In a toy's battery bay, two AAA cells lie side by side, pointing opposite ways. At one end a single metal piece must join the plus of one to the minus of the other.

Measured from the bay's end wall and the underside of its ceiling:
- The cell axes are 5.4 mm either side of the middle and 5.5 down. Seen from the bay, the plus side is on the right.
- Plus side: the cell's button must meet metal 1 mm off the wall, through a window 5.8 wide.
- Minus side: a coil spring, 5.4 across, is attached to the piece and presses with up to 4 N.
- Slots along the wall, 0.3 deep and 7.6 wide at each cell and joined across the middle, take the piece from below.
- The ceiling is 1.2 thick, with a slot 1 x 3.1 in the middle and a pocket 0.35 deep behind it.
- Current: 0.6 A running, 1.4 A at starts.
- It must resist tarnish and take solder.
- 200,000 a year.

Stamping from strip suits this: one flat blank, a few bends, no second piece. I take phosphor bronze, 0.2 mm thick, because the plus side has to stay springy, and plate it with nickel against tarnish.

A bar 18.2 mm long and 3.3 deep joins the two sides, and its ends lie in the slots. At 1.4 A its 0.66 mm² carries about 2 A/mm², and over the 10.8 mm between the cells it loses only a few millivolts.

On the plus side hangs a finger 5.4 wide, narrow enough for the window. It rises at 28° to a rounded hump 1 mm high, and its tip comes back to the wall, so the cell's push is carried at both ends. The bend's inner radius is 0.8, four times the thickness. On the minus side a flat plate, 7.4 wide and 8.5 long, gives the spring a place to be soldered. A 3 mm tag goes up through the ceiling and is folded over by 1.5 mm to hold the piece.

CAD program (OpenSCAD, mm):

```openscad
// Bridge contact.

$fn = 96;

SEAM = 0.1;  // gap under the folded tag
LEAD = 0.3;  // how far the flat plate reaches past the spring
CELL_Y = 5.4;
CELL_Z = 29.5;
BAY_TOP = 35;
BAY_WALL = 1.2;
CONTACT_T = 0.2;
CONTACT_W = 7.4;
FINGER_W = 5.4;
CONTACT_R = 0.8;
CONTACT_HUMP = 1;
CONTACT_SLOPE = 28;
CONTACT_TAG = 3;
CONTACT_BAR = 3.3;
BRIDGE_TAG = 1.5;  // how far the tag reaches once it is folded over
TAG_SUNK = 0.35;

reach = BRIDGE_TAG;
plus = CELL_Y;
minus = -CELL_Y;

// The middle line of a plus finger (out from the wall, up from the ceiling): root, knee, crest, and tip back on the wall.
function finger_line() =
    let (
        radius = CONTACT_R + CONTACT_T / 2,
        rise = CONTACT_HUMP - CONTACT_T + radius * (1 / cos(CONTACT_SLOPE) - 1),
        crest = [CONTACT_T / 2 + rise, CELL_Z - BAY_TOP],
        run = rise / tan(CONTACT_SLOPE)
    )
    [[CONTACT_T / 2, 0], [CONTACT_T / 2, crest[1] + run], crest, [CONTACT_T / 2, crest[1] - run]];

// The middle line of a tag: up through the ceiling, and folded back over the wall.
function tag_line(reach) =
    let (top = BAY_WALL - TAG_SUNK + SEAM + CONTACT_T / 2)
    [[CONTACT_T / 2, 0], [CONTACT_T / 2, top], [-reach, top]];

function heading(a, b) = atan2(b[1] - a[1], b[0] - a[0]);
function along(a) = [cos(a), sin(a)];
function left(a) = [-sin(a), cos(a)];

// The rounded corner b between a and c, as [point, heading] pairs.
function bend(a, b, c, r) =
    let (
        start = heading(a, b),
        turn = (heading(b, c) - start + 540) % 360 - 180,
        side = sign(turn),
        centre = b - along(start) * r * tan(abs(turn) / 2) + left(start) * side * r,
        steps = ceil($fn * abs(turn) / 360)
    )
    [for (i = [0:steps])
        let (h = start + turn * i / steps)
        [centre - left(h) * side * r, h]];

module bent_strip(line, radius, width) {
    last = len(line) - 1;
    path = concat(
        [[line[0], heading(line[0], line[1])]],
        [for (i = [1:last - 1])
            each bend(line[i - 1], line[i], line[i + 1], radius + CONTACT_T / 2)],
        [[line[last], heading(line[last - 1], line[last])]]
    );
    rotate([90, 0, 0])
        linear_extrude(width, center = true)
            polygon(concat(
                [for (p = path) p[0] + left(p[1]) * CONTACT_T / 2],
                [for (i = [len(path) - 1:-1:0]) path[i][0] - left(path[i][1]) * CONTACT_T / 2]
            ));
}

// A flat plate hung from the ceiling, against the wall.
module hung_plate(width, height) {
    translate([0, -width / 2, -height])
        cube([CONTACT_T, width, height]);
}

union() {
    bent_strip(tag_line(reach), CONTACT_T, CONTACT_TAG);
    hung_plate(CONTACT_W + plus - minus, CONTACT_BAR);
    translate([0, plus, 0])
        bent_strip(finger_line(), CONTACT_R, FINGER_W);
    translate([0, minus, 0])
        hung_plate(CONTACT_W, BAY_TOP - CELL_Z + FINGER_W / 2 + LEAD);
}
```
